A micro servo needs a cover that closes it from below, keeps the motor in and holds the lead. Take heights from the cover's underside and x from the case's middle.

The shell above starts at 4.7 and measures 23.2 x 12.2 mm. Each long wall has a fork at x = 2.3, its gap 1.085 mm at the rim and 1.06 at 5.9. The motor, Ø10 with flats 8 apart, stands at x = 6.4 and ends at 1.7, with a Ø3 boss down to 1.3. A circuit board's underside is at 7.3; support it near x = -5.5 along both long walls. Three 1.1 mm wires side by side leave at the -x end, centred at 2.3, under a tongue ending at 2.75. Four 1.2 mm screws with Ø2.6 x 0.6 heads enter at (±10, ±4.5), and nothing may stand below the underside. Make 500,000 a year.

The cover must stay on by itself until the screws go in. Two pegs do that, 0.04 mm tight in the forks. I mould it in ABS with a 1.05 mm floor.

The screw heads sit in corner reliefs 0.6 mm deep, flush with the underside. Pads inside thicken the floor again over these reliefs and stop at 1.45, which leaves 0.25 mm under the motor for the tolerance of its length while still trapping it. The floor leaves the same 0.25 mm under the motor's boss.

Four props rise to 7.2, 0.1 mm short of the board, so they back it without bending it.

The lead's notch is 3.6 mm wide with its floor at 1.85. Under the tongue that leaves 0.9 mm for 1.1 mm wires, and the insulation is gripped. The notch is open to the rim, so the mould needs no slide.

The part in FreeCAD (millimetres):

```python
"""Bottom cover."""

import math
import FreeCAD as App
import Part
from FreeCAD import Vector

LENGTH, WIDTH, CORNER_R = 23, 12, 1.3
WALL, THIN_WALL, DRAFT, ROOT_R = 1.05, 1, 0.6, 0.25  # thin: where gears and motor need the height
LOWER_SEAM = 4.7
UPPER_SEAM = 14.7
EDGE_R = 0.3
HEAD_SEAT, HEAD_RELIEF = 0.6, 2.9  # corner reliefs of the cover: depth, length
LEAN = math.tan(math.radians(DRAFT))
SLIP = 0.1
OUTPUT_X, STACK_CENTRES = -5.5, 6.1
MOTOR_CENTRES = 5.8
PIN_X = OUTPUT_X + STACK_CENTRES
MOTOR_X = PIN_X + MOTOR_CENTRES
SCREW_X = 10
SCREW_Y = 4.5
SCREW_CLEAR = 1.35
POST_R = 1.7
PAD_R = 2.2
SCREWS = [(sx * SCREW_X, sy * SCREW_Y) for sx in (-1, 1) for sy in (-1, 1)]
MOTOR_D = 10
MOTOR_FLATS = 8
MOTOR_L = 12
SEAT_TOP = UPPER_SEAM - THIN_WALL
MOTOR_ROOM = 0.25  # under its end, for the tolerance of its length
POT_H = 3.6
POT_TOP = 13.2
FOOT_L = 4
FOOT_H = 1.5
BOARD_T = 0.8
BOARD_Z = POT_TOP - POT_H - FOOT_H - BOARD_T
RIB_REACH = 4.4
LIP_BEVEL = 0.2
PEG_X, PEG_T, PEG_H = 2.3, 1.1, 1.2  # the cover's two pegs are a light press in forks of the middle case
PROP_XS = [OUTPUT_X + side * (FOOT_L - PEG_T) / 2 for side in (-1, 1)]  # the cover backs the board under the potentiometer's feet
LEAD_D = 1.1
LEAD_Z = 2.3
NOTCH_W, LEAD_SQUEEZE = 3 * LEAD_D + 0.3, 0.2  # the tongue grips the insulation


def arc_about(centre, start, end):
    """Start, middle and end of the shorter arc about a centre."""
    towards = (start + end) * 0.5 - centre
    towards.normalize()
    return start, centre + towards * (start - centre).Length, end


def joined(arcs):
    """Closed wire through these arcs, with lines across the gaps."""
    edges = []
    for i, (start, middle, end) in enumerate(arcs):
        edges.append(Part.Arc(start, middle, end).toShape())
        following = arcs[(i + 1) % len(arcs)][0]
        if (following - end).Length > 1e-6:
            edges.append(Part.LineSegment(end, following).toShape())
    return Part.Wire(edges)


def loft(lower, upper):
    return Part.makeLoft([lower, upper], True, True)


def rounded_rectangle(centre, length, width, r):
    sides = [Vector(1, 0, 0), Vector(0, 1, 0), Vector(-1, 0, 0), Vector(0, -1, 0)]
    arcs = []
    for i in range(4):
        start, end = sides[i], sides[(i + 1) % 4]
        corner = start + end
        pivot = centre + Vector(corner.x * (length / 2 - r), corner.y * (width / 2 - r), 0)
        arcs.append(arc_about(pivot, pivot + start * r, pivot + end * r))
    return joined(arcs)


def case_outline(z, grow=0.0):
    return rounded_rectangle(Vector(0, 0, z), LENGTH + 2 * grow, WIDTH + 2 * grow, CORNER_R + grow)


def room_arcs(z, grow, post):
    """The screw posts' arcs, counterclockwise from the corner at +x, +y."""
    x, y = LENGTH / 2 - WALL + grow, WIDTH / 2 - WALL + grow
    post_x = SCREW_X - math.sqrt(post**2 - (y - SCREW_Y) ** 2)
    post_y = SCREW_Y - math.sqrt(post**2 - (x - SCREW_X) ** 2)
    arcs = []
    for sx, sy in ((1, 1), (-1, 1), (-1, -1), (1, -1)):
        ends = [Vector(sx * x, sy * post_y, z), Vector(sx * post_x, sy * y, z)]
        if sx * sy < 0:
            ends.reverse()
        arcs.append(arc_about(Vector(sx * SCREW_X, sy * SCREW_Y, z), *ends))
    return arcs


def room_outline(z, grow=0.0, post=POST_R):
    """Inside of a shell, between its four screw posts."""
    return joined(room_arcs(z, grow, post))


def motor_outline(z, grow=0.0):
    r, x = MOTOR_D / 2 + grow, MOTOR_FLATS / 2 + grow
    y = math.sqrt(r**2 - x**2)
    centre = Vector(MOTOR_X, 0, z)
    return joined([
        arc_about(centre, centre + Vector(x, y, 0), centre + Vector(-x, y, 0)),
        arc_about(centre, centre + Vector(-x, -y, 0), centre + Vector(x, -y, 0)),
    ])


def room_and_motor_outline(z, grow, post):
    """Room between the posts, joined with the room of the motor's end."""
    x, y = LENGTH / 2 - WALL + grow, WIDTH / 2 - WALL + grow
    r = MOTOR_D / 2 + grow + SLIP / 2
    motor, screw = Vector(MOTOR_X, 0, z), Vector(SCREW_X, SCREW_Y, z)
    right_post, left_post = room_arcs(z, grow, post)[:2]

    # Where the motor's room breaks into the post
    apart = screw - motor
    distance = apart.Length
    apart.normalize()
    along = (distance**2 + r**2 - post**2) / (2 * distance)
    aside = math.sqrt(r**2 - along**2)
    meet = motor + apart * along + Vector(-apart.y, apart.x, 0) * aside

    flat_end = Vector(x, math.sqrt(r**2 - (x - MOTOR_X) ** 2), z)
    bulge = math.sqrt(r**2 - y**2)
    upper = [
        arc_about(motor, flat_end, meet),
        arc_about(screw, meet, right_post[2]),
        arc_about(motor, Vector(MOTOR_X + bulge, y, z), Vector(MOTOR_X - bulge, y, z)),
        left_post,
    ]
    lower = [tuple(Vector(p.x, -p.y, p.z) for p in reversed(arc)) for arc in reversed(upper)]
    return joined(upper + lower)


def screw_channel(z, y, d):
    """Beside the motor no wall fits between screw and can, so these two ways open into its room."""
    screw = Vector(SCREW_X, y, z)
    inner = Vector(SCREW_X + 2 * (MOTOR_X - SCREW_X) / 5, y * 3 / 5, z)
    out = screw - inner
    out.normalize()
    out = out * (d / 2)
    left = Vector(-out.y, out.x, 0)
    return joined([
        (screw - left, screw + out, screw + left),
        (inner + left, inner - out, inner - left),
    ])


def drafted_block(x, y, length, width, height):
    """Block on the floor, narrowing upwards."""
    s = height * LEAN
    block = Part.makeWedge(
        -length / 2, 0, -width / 2, -width / 2 + s, -length / 2 + s,
        length / 2, height, width / 2, width / 2 - s, length / 2 - s,
    )
    block.rotate(Vector(0, 0, 0), Vector(1, 0, 0), 90)
    block.translate(Vector(x, y, WALL))
    return block


rim = (UPPER_SEAM - LOWER_SEAM) * LEAN
cover = loft(case_outline(0, rim - LOWER_SEAM * LEAN), case_outline(LOWER_SEAM, rim))
cover = cover.makeFillet(EDGE_R, [e for e in cover.Edges if abs(e.CenterOfMass.z) < 0.01])

# Corner reliefs with sloping sides for the screw heads.
for x, y in SCREWS:
    sections = []
    for z, reach in ((0, HEAD_RELIEF + HEAD_SEAT), (HEAD_SEAT, HEAD_RELIEF)):
        corner = Vector(math.copysign(LENGTH / 2, x), math.copysign(WIDTH / 2, y), z)
        sections.append(rounded_rectangle(corner, 2 * reach, 2 * reach, reach + SCREW_X - LENGTH / 2))
    cover = cover.cut(loft(*sections))

# Room for the wires and the motor's end, with a lead-in at the rim
shrink = (LOWER_SEAM - WALL) * LEAN
cover = cover.cut(loft(
    room_and_motor_outline(WALL, rim - shrink, POST_R + shrink),
    room_and_motor_outline(LOWER_SEAM, rim, POST_R),
))
cover = cover.makeFillet(ROOT_R, [e for e in cover.Edges if abs(e.CenterOfMass.z - WALL) < 0.01])
bevel_z = LOWER_SEAM - 2 * LIP_BEVEL
cover = cover.cut(loft(
    room_outline(bevel_z, rim - LIP_BEVEL, POST_R + LIP_BEVEL),
    room_outline(LOWER_SEAM, rim + LIP_BEVEL, POST_R - LIP_BEVEL),
))
cover = cover.cut(loft(
    motor_outline(bevel_z, rim + SLIP / 2 - LIP_BEVEL),
    motor_outline(LOWER_SEAM, rim + SLIP / 2 + LIP_BEVEL),
))

# Pads keep the floor even over the reliefs. They stop short of the motor, and trap it
pad_top = SEAT_TOP - MOTOR_L - MOTOR_ROOM
channel_d = SCREW_CLEAR + SLIP
for y in (-SCREW_Y, SCREW_Y):
    cover = cover.cut(loft(
        screw_channel(pad_top, y, channel_d - 2 * (LOWER_SEAM - pad_top) * LEAN),
        screw_channel(LOWER_SEAM, y, channel_d),
    ))
pad_limit = Part.Face(case_outline(WALL, -WALL / 2)).extrude(Vector(0, 0, pad_top - WALL))
pads = [Part.makeCylinder(PAD_R, pad_top - WALL, Vector(x, y, WALL)).common(pad_limit) for x, y in SCREWS]
cover = cover.multiFuse(pads).removeSplitter()

# Pegs for the forks, and props that lead into the middle case and back the board
for places, top in (([PEG_X], LOWER_SEAM + PEG_H), (PROP_XS, BOARD_Z - SLIP)):
    root = PEG_T + 2 * (top - WALL) * LEAN
    blocks = []
    for x in places:
        for side in (-1, 1):
            blocks.append(drafted_block(x, side * (RIB_REACH + WALL / 2), root, WALL, LOWER_SEAM - WALL))
            peg = drafted_block(x, side * (WIDTH - 2 * WALL - PEG_T) / 2, root, root, top - WALL)
            blocks.append(peg.makeChamfer(LIP_BEVEL, [e for e in peg.Edges if e.CenterOfMass.z > top - 0.01]))
    cover = cover.multiFuse(blocks).removeSplitter()

# Notch for the lead, and the screw holes.
notch_z = LEAD_Z - (LEAD_D - LEAD_SQUEEZE) / 2
cover = cover.cut(Part.makeBox(3 * WALL, NOTCH_W, LOWER_SEAM, Vector(-LENGTH / 2 - 1.5 * WALL, -NOTCH_W / 2, notch_z)))
for x, y in SCREWS:
    cover = cover.cut(Part.makeCone(SCREW_CLEAR / 2, SCREW_CLEAR / 2 + LOWER_SEAM * LEAN, LOWER_SEAM, Vector(x, y, 0)))

result = cover
Part.show(result)
```
